A coreless servo motor needs its pinion, 30,000 a year, to drive the first wheel of a gear train at up to 38,000 rpm and 4.2 mN m. Measured from the motor's front face, the 0.8 mm shaft ends at 2.15 mm, a fixed nose reaches 0.6 mm, and the wheel's teeth lie between 1.35 and 2.05 mm; the wheel has 41 teeth of module 0.2, 20°, shifted inward by 0.5 module, with an 8.42 mm tip circle and its axis 5.0 mm away. Motor and pinion go in together through a 3.02 mm hole with a roof at 2.3 mm, and the motor's bearings may take no pressing force.

At module 0.2, a 5.0 mm centre distance makes 50 teeth in all, so the pinion has nine. Nine teeth at 20° would be undercut, and shifting them out by 0.5 module cures that and matches the wheel.

The root circle is 1.44 mm and the bore 0.82 to 0.845 mm, which leaves a wall of about 0.3 mm. That is too thin for a press fit, and the motor forbids one anyway. The 0.02 to 0.045 mm of play takes retaining compound instead. Over about 1.2 mm of bonded length, 10.5 N at the shaft's surface gives 3.5 MPa.

A plain hub, 2.4 mm across and 0.4 mm high, lengthens the bond below the teeth and still passes the hole. The whole pinion is 1.4 mm high, flush with the shaft's tip and 0.15 mm clear of the nose. Its 1.0 mm of tooth covers the wheel's 0.7 mm with some to spare at both ends.

Teeth this fine, 30,000 times a year, suit metal injection moulding in 42CrMo4, hardened against wear. The bore can't stay as moulded, though: at this size it varies by about 0.03 mm either way, more than the least play of 0.02 mm, and a tight pinion would have to be pressed on. So it is moulded at about 0.75 mm, which leaves at least 0.04 mm to cut, reamed to between 0.82 and 0.845 mm before hardening, and gauged afterwards. The model shows the finished bore at its lower limit.

The model, in FreeCAD:

```python
"""Motor pinion. Bonded with retaining compound, flush with the shaft's tip, so that the motor takes no pressing force.

Its origin lies in the hub's underside, 0.75 mm in front of the motor's front face; z points away from the motor.
"""

import FreeCAD as App
import Part
from FreeCAD import Vector
import math


class Mesh:
    def __init__(self, module, teeth, shift, addenda, pressure_angle, backlash, heading):
        self.module = module
        self.teeth = teeth
        self.shift = shift
        self.addenda = addenda
        self.pressure_angle = pressure_angle
        self.backlash = backlash
        self.heading = heading


MOTOR_MESH = Mesh(0.2, (9, 41), 0.5, (0.8, 1.05), 20, 0.05, 0)
PINION = 0
TIP_CLEARANCE = 0.07


def centre_distance(mesh):
    return mesh.module * sum(mesh.teeth) / 2


def tip_radius(mesh, member):
    return mesh.module * (mesh.teeth[member] / 2 + mesh.addenda[member] + (mesh.shift, -mesh.shift)[member])


BORE_LEAD = 0.15
MOTOR_PINION_H = 1.4
MOTOR_PINION_HUB = (2.4, 0.4)
MOTOR_PINION_PLAY = 0.02  # at least: the bore is moulded at 0.75, reamed to 0.82 to 0.845 before hardening, and gauged afterwards
MOTOR_SHAFT_D = 0.8


def polar(radius, degrees):
    return Vector(radius * math.cos(math.radians(degrees)), radius * math.sin(math.radians(degrees)), 0)


def gear_outline(mesh, member):
    """Involute spur teeth with fully rounded roots. A tooth of the pinion faces a gap of the wheel."""
    teeth, shift, alpha = mesh.teeth[member], (mesh.shift, -mesh.shift)[member], math.radians(mesh.pressure_angle)
    pitch_r, step = mesh.module * teeth / 2, 360 / teeth
    base_r, tip_r = pitch_r * math.cos(alpha), tip_radius(mesh, member)
    root_r = centre_distance(mesh) - tip_radius(mesh, 1 - member) - TIP_CLEARANCE
    thickness = mesh.module * (math.pi / 2 + 2 * shift * math.tan(alpha)) - (0, mesh.backlash)[member]

    def lean(radius):
        return math.acos(min(base_r / radius, 1))

    def half(radius):
        return math.degrees(thickness / (2 * pitch_r) + math.tan(alpha) - alpha - math.tan(lean(radius)) + lean(radius))

    def bottom(radius):
        """How deep an arc reaches that leaves both flanks of a gap smoothly at this radius."""
        gap = math.radians(step / 2 - half(radius))
        return radius * (math.cos(lean(radius)) - math.sin(gap)) / math.cos(lean(radius) + gap)

    radii = [root_r + (tip_r - root_r) * k / 100 for k in range(100)]
    foot_r = next(r for r in radii if bottom(r) > root_r)
    start_r = max(foot_r, base_r)
    flank = [start_r + (tip_r - start_r) * (k / 5) ** 1.5 for k in range(6)]
    edges = []
    for middle in (mesh.heading + (0, 180 + step / 2)[member] + k * step for k in range(teeth)):
        sides = []
        for side in (-1, 1):
            curve = Part.BSplineCurve()
            curve.interpolate([polar(r, middle + side * half(r)) for r in flank])
            parts = [curve.toShape()]
            if foot_r < base_r:
                parts.append(Part.LineSegment(*[polar(r, middle + side * half(base_r)) for r in (base_r, foot_r)]).toShape())
            sides.append(parts)
        tip = Part.Arc(*[polar(tip_r, middle + side * half(tip_r)) for side in (-1, 0, 1)]).toShape()
        root = Part.Arc(polar(foot_r, middle + half(foot_r)), polar(root_r, middle + step / 2), polar(foot_r, middle + step - half(foot_r))).toShape()
        edges += sides[0][::-1] + [tip] + sides[1] + [root]
    return Part.Face(Part.Wire(edges))


def cut_lead_in(shape, diameter, size):
    """Chamfers the mouth of a seat that reaches up from the origin."""
    return shape.cut(Part.makeCone(diameter / 2 + size, diameter / 2 - size, 2 * size))


def cut_bore(shape, diameter, height):
    shape = shape.cut(Part.makeCylinder(diameter / 2, height))
    return cut_lead_in(shape, diameter, BORE_LEAD)


hub_d, hub_h = MOTOR_PINION_HUB
pinion = Part.makeCylinder(hub_d / 2, hub_h)
outline = gear_outline(MOTOR_MESH, PINION).translated(Vector(0, 0, hub_h))
pinion = pinion.fuse(outline.extrude(Vector(0, 0, MOTOR_PINION_H - hub_h))).removeSplitter()
pinion = cut_bore(pinion, MOTOR_SHAFT_D + MOTOR_PINION_PLAY, MOTOR_PINION_H)

result = pinion
Part.show(result)
```
